This is one of two lengthwise beams in the welded chassis of a 97 kg robot on rails. All positions are from its mid-length.
- Wheel bearings hang below at 350 mm either way, on steel pads. Their M10 bolts are 95 mm apart, 4 mm inboard of the beam's centreline, and their tips rise 4 mm past its underside.
- Steel cross members 30 mm square butt against its inner face at 90 and 445 mm either way.
- A sensor bracket sits on top at one end, held by two M5 screws at 511 and 529 mm. The left and right beams carry it at opposite ends of the robot.
- The cover's end walls leave 547 mm either way.
- Worst load: 1,200 N at mid-length, when the robot is about to tip.
- Damp air; 100 a year.

The load sets the section. Between bearings 700 mm apart, 1,200 N gives 1,200 x 0.7 / 4 = 210 N m. A 30 x 30 x 2 mm square tube has a section modulus of about 1,865 mm³, so it sees 113 MPa, well inside S235. It also matches the cross members' height, which makes a plain butt weld.

The tube is sawn to 1,080 mm, so it ends 7 mm short of the cover at each end. Four 13 mm holes in the underside swallow the bolt tips. They lie close to the bearings, where bending is small, and go through one wall only.

On top, 7 mm holes take M5 rivet nuts, because a 2 mm wall holds too little thread. I drill the pair at both ends although each beam uses one, and one is enough. Turned end for end, a right beam becomes a left one and takes its bracket to the opposite end of the robot, so they are the same piece, with one drilling jig, either way. The pair at the program's +z end stays empty and can be left out. The frame is powder coated after welding.

The model, in build123d:

```python
"""Side member. It lies along z, with its mid-length at z = 0, its top toward +y and its inner face toward -x."""

from functools import cache
from build123d import *

WHEELBASE = 700
WHEEL_X = 241
HUB_PROUD = 2
SHOULDER_X = WHEEL_X - HUB_PROUD
BLOCK_BOLTS = 95
BLOCK_W = 38
BLOCK_X = SHOULDER_X - 4 - BLOCK_W / 2  # its cast foot stays 4 off the hub
TUBE, TUBE_WALL, TUBE_R = 30, 2, 3
FRAME_X = 220
SIDE_L = 1080
FEELER_Y = 520
FEELER_SCREW = 9
RIVET_HOLE = 7
FRONT = (0, -1, 0)
BACK = (0, 1, 0)
HANGING = (Align.CENTER, Align.CENTER, Align.MAX)
CUT = Mode.SUBTRACT
BOTH = (-1, 1)


def facing(at, way, across=None):
    """A place whose z points the given way."""
    return Plane(origin=at, z_dir=way, x_dir=across).location


def slab(w, l, z0, z1, at=((0, 0),), r=0, mode=Mode.ADD):
    with BuildSketch(Plane.XY.offset(z0)) as outline:
        with Locations(*at):
            RectangleRounded(w, l, r) if r else Rectangle(w, l)
    extrude(outline.sketch, z1 - z0, mode=mode)


def drilled(at, along, d, depth, **more):
    return {"at": tuple(at), "along": tuple(along), "d": d, "depth": depth, **more}


def drill(holes):
    """Cuts the listed holes, those of one size at once."""
    sizes = {}
    for hole in holes:
        sizes.setdefault((hole.get("ream", hole["d"]), *[hole.get(k, 0) for k in ("depth", "tap", "tap_depth", "countersink")]), []).append(facing(hole["at"], -Vector(hole["along"])))
    for (d, depth, tap, tap_depth, sink), places in sizes.items():
        with Locations(*places):
            Cylinder(d / 2, depth, align=HANGING, mode=CUT)
            if tap:
                Cylinder(tap / 2, tap_depth, align=HANGING, mode=CUT)
            if sink:
                Cone(0, sink / 2, sink / 2, align=HANGING, mode=CUT)


FEELER_SCREWS = [end * FEELER_Y + s * FEELER_SCREW for end in BOTH for s in BOTH]
SIDE_HOLES = [drilled((0, TUBE / 2, -y), FRONT, RIVET_HOLE, TUBE_WALL + 4, countersink=RIVET_HOLE + 1) for y in FEELER_SCREWS]
SIDE_HOLES += [drilled((BLOCK_X - FRAME_X, -TUBE / 2, (end * WHEELBASE + s * BLOCK_BOLTS) / 2), BACK, 13, TUBE_WALL + 6) for end in BOTH for s in BOTH]  # for the pillow block bolts' tips


def frame_tube(length, holes=()):
    with BuildPart() as tube:
        slab(TUBE, TUBE, -length / 2, length / 2, r=TUBE_R)
        slab(TUBE - 2 * TUBE_WALL, TUBE - 2 * TUBE_WALL, -length / 2, length / 2, r=TUBE_R - TUBE_WALL, mode=CUT)
        drill(holes)
    return tube.part


@cache
def make_side_member():
    return frame_tube(SIDE_L, SIDE_HOLES)


result = make_side_member()
```
